After a repair, a robot track has to find its zero again: a fitter pushes an 8 mm ground peg sideways through the carriage into a fixed post, and this is that post. It stands in a milled seat 4 mm deep and 20.04 wide along the track, and one M5 screw pulls it down from below. From the seat's floor, the peg's axis is 31 up, square to the track, and may be up to 1 mm high or low. The carriage passes over at 62 up. Only position along the track counts. Forces are a hand's push; chips and oil are about. 60 a year.

Only one direction matters, so the peg's hole is an upright slot. It is 8.04 wide, which leaves the peg 0.04 mm along the track, and its centres are 2 apart, so a height error of 1 mm either way doesn't jam it.

Bright flat bar in C45, 20 × 12, goes into the seat as it comes, so the sides need no milling. But it is drawn to h11 and may be 0.13 under 20, which leaves the post up to 0.17 mm along the track until its screw is tight. So the post is pushed against one wall of the seat while the screw is tightened; if it is ever taken out, the zero must be set anew, because the screw can only be reached with the post's holder off the track, and the holder's own M5 screws, in 5.5 holes, let it go back up to 0.5 mm away. The post is sawn to 57 long, which leaves 5 under the passing carriage. About 6 mm of steel stays on each side of the slot, plenty for a hand's push, and C45 resists wear from the peg better than mild steel.

The M5 thread from below is 11 deep and blind. It ends well under the slot, so the screw can't meet the peg.

CAD program (build123d, mm):

```python
"""Zero post. Its slot takes the zero peg that is pushed through the carriage."""

from typing import NamedTuple
from build123d import *

PITCH = {5: 0.8, 6: 1, 8: 1.25, 10: 1.5, 12: 1.75, 16: 2, 20: 2.5, 24: 3}  # ISO 261 coarse
BEAM_H = 350
BEAM_Z = 470
BEAM_TOP = BEAM_Z + BEAM_H / 2
GUIDE_H = 48
PAD_SEAT = 12
RAIL_Z = BEAM_TOP + PAD_SEAT
GUIDE_TOP = RAIL_Z + GUIDE_H
BLOCK_DOWN = 6
RACK_PAD_TOP = 625
PASS_GAP = 5
PASS_Z = GUIDE_TOP - BLOCK_DOWN - PASS_GAP
ZERO_UP = 16
ZERO_SEAT = (4, 4)
ZERO_POST_Z = RACK_PAD_TOP + ZERO_UP - ZERO_SEAT[0]
ZERO_POST = (20, 12, PASS_Z - ZERO_POST_Z)
PEG_D, PEG_PLAY, PEG_UP, PEG_SLOT = 8, 0.04, 43, 2
UP = (0, 0, 1)
ON = (Align.CENTER, Align.CENTER, Align.MIN)


class Holes(NamedTuple):
    """A pattern of like holes: their mouths, the way they run, and how they are finished."""

    spots: list
    along: tuple
    d: float
    depth: float
    kind: str = "plain"  # or tapped, reamed
    blind: bool = False
    head: tuple = ()  # counterbore: diameter, depth
    sink: float = 0  # diameter of a 90 degree countersink
    fine: float = 0  # pitch, if not coarse

    @property
    def pitch(self):
        return self.fine or PITCH[self.d]

    @property
    def drill(self):
        return {"plain": lambda: self.d, "tapped": lambda: round(self.d - self.pitch, 1), "reamed": lambda: round(self.d - 0.2, 1)}[self.kind]()

    @property
    def drilled(self):
        """Depth of the drill's full diameter."""
        return self.depth + (3 * self.pitch if self.kind == "tapped" else 2) * self.blind


def facing(spot, way):
    """The place at spot whose z points that way."""
    return Plane(spot, z_dir=way).location


def drill(*patterns):
    """Cuts hole patterns into the part that is being built."""
    for holes in patterns:
        with Locations(*(facing(spot, holes.along) for spot in holes.spots)):
            Cylinder(holes.d / 2, holes.depth, align=ON, mode=Mode.SUBTRACT)
            if holes.blind:
                Cylinder(holes.drill / 2, holes.drilled, align=ON, mode=Mode.SUBTRACT)
            if holes.head:
                Cylinder(holes.head[0] / 2, holes.head[1], align=ON, mode=Mode.SUBTRACT)
            if holes.sink:
                Cone(holes.sink / 2, holes.d / 2, (holes.sink - holes.d) / 2, align=ON, mode=Mode.SUBTRACT)


ZERO_POST_HOLES = [Holes([(0, 0, 0)], UP, 5, 11, "tapped", True)]
PEG_Z = RACK_PAD_TOP + PEG_UP - ZERO_POST_Z

with BuildPart() as post:
    Box(*ZERO_POST, align=ON)
    with BuildSketch(Plane.XZ), Locations((0, PEG_Z)):
        SlotCenterToCenter(PEG_SLOT, PEG_D + PEG_PLAY, rotation=90)
    extrude(amount=ZERO_POST[1], both=True, mode=Mode.SUBTRACT)
    drill(*ZERO_POST_HOLES)

result = post.part
```
